- Joins a drone's belly to the camera unit that hangs below it. The unit arrives finished and is screwed on from underneath.
- Datum: the centre of the camera cable's hole, y aft; heights from the camera unit's top face.
- Hull: four bosses, 4.4 mm across, end 1.5 mm up at x ±10.5, y -10.5 and 7.5. They take 2 mm screws from below.
- Camera unit: four 2 x 6 mm screws come up at x ±24.6, y 1.5 and 9.5 and stand 4.5 mm above the datum face. Inside its rim the unit's top is open, 4.2 mm deep, which leaves room for the heads of the hull's screws.
- Cable: its plug needs a hole of at least 6.4 mm.
- Limit: from y 15.7 aft, the hull's battery bay hangs down to 1 mm above the datum face. Its front wall leans 14° forward as it rises.
- Limit: ahead of the bay the hull's belly bulges down to about 3.5 mm above the datum face on the centre line, and to 4 mm at y -22. It is at least 4.5 mm up at x ±13.5, about 5 mm up at x ±12.4, y -19.9, and at least 6 mm up around the camera unit's four screws.
- Load: about 40 g hang here. A hard landing at 15 g makes that 6 N.
- Shaded, dry, 0 to 40 °C; 30,000 a year.

The two screw patterns don't line up: the hull's bosses are 21 mm apart and the camera's screws 49.2 mm. So the bracket is a narrow tray under the hull with a wing on each side.

The floor is 1.5 mm thick, which is the distance between the two faces it joins. The tray is 30 mm wide, and its 4 mm rim stiffens it at the front and sides. It stays open at the rear and ends about 1.5 mm ahead of the battery bay's leaning wall.

Each wing is 14 mm wide and carries 3 N at 9.6 mm from the tray. That bends it with 29 N mm, or about 5.5 MPa, which is low for ABS. Tall bosses on the wings give the camera's screws 4.5 mm of thread. The cable's hole is 7 mm. The front rim has a 12 mm gap in the middle, because the belly comes down to the rim's height there. Two small horns beside the gap rise 4.9 mm, to just under the belly, and keep the tray's front from bending up. All of it moulds between two halves, without slides.

The model, in FreeCAD:

```python
"""Mount bracket, drawn where it sits in the craft: z is up from the ground, y is aft, and the brief's datum lies at (0, -55.5, 135)."""

import math
import FreeCAD as App
import Part
from FreeCAD import Vector

WALL = 1.5
DRAFT = 1
PILOT_D = 1.6
CLEAR_D = 2.3
BOSS_D = 4.2
LEAD_HOLE = (0, -55.5)
PLATE_H = 5.7
DAMPER_Z = 124
DAMPER_GAP = 10.6
MOUNT_SCREWS = [(x, y) for x in (-10.5, 10.5) for y in (-66, -48)]
PLATE_SCREWS = [(x, y) for x in (-24.6, 24.6) for y in (-54, -46)]
BRACKET_W, BRACKET_Y, BRACKET_H = 30, (-78, -42), 4
WING, WING_BOSS_Z = (55.2, 14), 140.6
BRACKET_HORN, BRACKET_HORN_Z = (12.4, -75.4), 139.9


def tan(degrees):
    return math.tan(math.radians(degrees))


def both_sides(points):
    return [(side * x, y) for x, y in points for side in (1, -1)]


def peg(at, tip, root, d, draft=0.6):
    """A round boss or core pin along Z, d across at its tip and growing toward its root below."""
    wide = d + 2 * (tip - root) * tan(draft)
    return Part.makeCone(wide / 2, d / 2, tip - root, Vector(at[0], at[1], root))


def pilot(at, tip, root, d):
    """The cored hole for a screw that cuts its own thread: d across at half its depth."""
    return peg(at, tip, root, d - abs(root - tip) * tan(0.6))


def outline(at, z, w, l, r):
    """A w by l rectangle centred on at, at height z, with corners of radius r."""
    x, y = w / 2 - r, l / 2 - r
    corners = [(x, y), (-x, y), (-x, -y), (x, -y)]
    if not r:
        points = [Vector(at[0] + cx, at[1] + cy, z) for cx, cy in corners]
        return Part.makePolygon(points + points[:1])
    arcs = []
    for i, (cx, cy) in enumerate(corners):
        angles = [math.radians(90 * i + a) for a in (0, 45, 90)]
        arcs.append([Vector(at[0] + cx + r * math.cos(a), at[1] + cy + r * math.sin(a), z) for a in angles])
    edges = []
    for i, arc in enumerate(arcs):
        edges.append(Part.Arc(*arc).toShape())
        edges.append(Part.LineSegment(arc[2], arcs[(i + 1) % 4][0]).toShape())
    return Part.Wire(edges)


def pad(at, tip, root, w, l, r=0.0, draft=0.6):
    """A rib, pad or window along Z, w by l at its tip and growing toward its root."""
    grow = abs(root - tip) * tan(draft)
    wires = [
        outline(at, tip, w, l, r),
        outline(at, root, w + 2 * grow, l + 2 * grow, r + grow if r else 0),
    ]
    return Part.makeLoft(wires, True, True)


PLATE_TOP = DAMPER_Z + DAMPER_GAP / 2 + PLATE_H


def bracket_holes():
    holes = [peg(at, PLATE_TOP + WALL + 0.1, PLATE_TOP - 1, d, 1) for at, d in [(LEAD_HOLE, 7), *((at, CLEAR_D) for at in MOUNT_SCREWS)]]
    return holes + [pilot(at, WING_BOSS_Z + 0.1, PLATE_TOP - 1, PILOT_D) for at in PLATE_SCREWS]


y, length, top = sum(BRACKET_Y) / 2, BRACKET_Y[1] - BRACKET_Y[0], PLATE_TOP + BRACKET_H
bracket = pad((0, y), top, PLATE_TOP, BRACKET_W, length, 2.5, DRAFT)
bracket = bracket.cut(pad((0, y + 3), PLATE_TOP + WALL, top + 1, BRACKET_W - 2 * WALL, length - 2 * WALL + 6, 1.2, DRAFT))
bracket = bracket.cut(pad((0, BRACKET_Y[0]), PLATE_TOP + WALL, top + 1, 12, 6, draft=DRAFT))
bracket = bracket.fuse([peg(at, BRACKET_HORN_Z, PLATE_TOP + 0.5, 3.6, DRAFT) for at in both_sides([BRACKET_HORN])])
bracket = bracket.fuse(pad((0, (PLATE_SCREWS[0][1] + PLATE_SCREWS[1][1]) / 2), PLATE_TOP + WALL, PLATE_TOP, *WING, 2.5, DRAFT)).removeSplitter()
bracket = bracket.fuse([peg(at, WING_BOSS_Z, PLATE_TOP + 0.5, BOSS_D, DRAFT) for at in PLATE_SCREWS])
bracket = bracket.cut(bracket_holes())

result = bracket.removeSplitter()
Part.show(result)
```
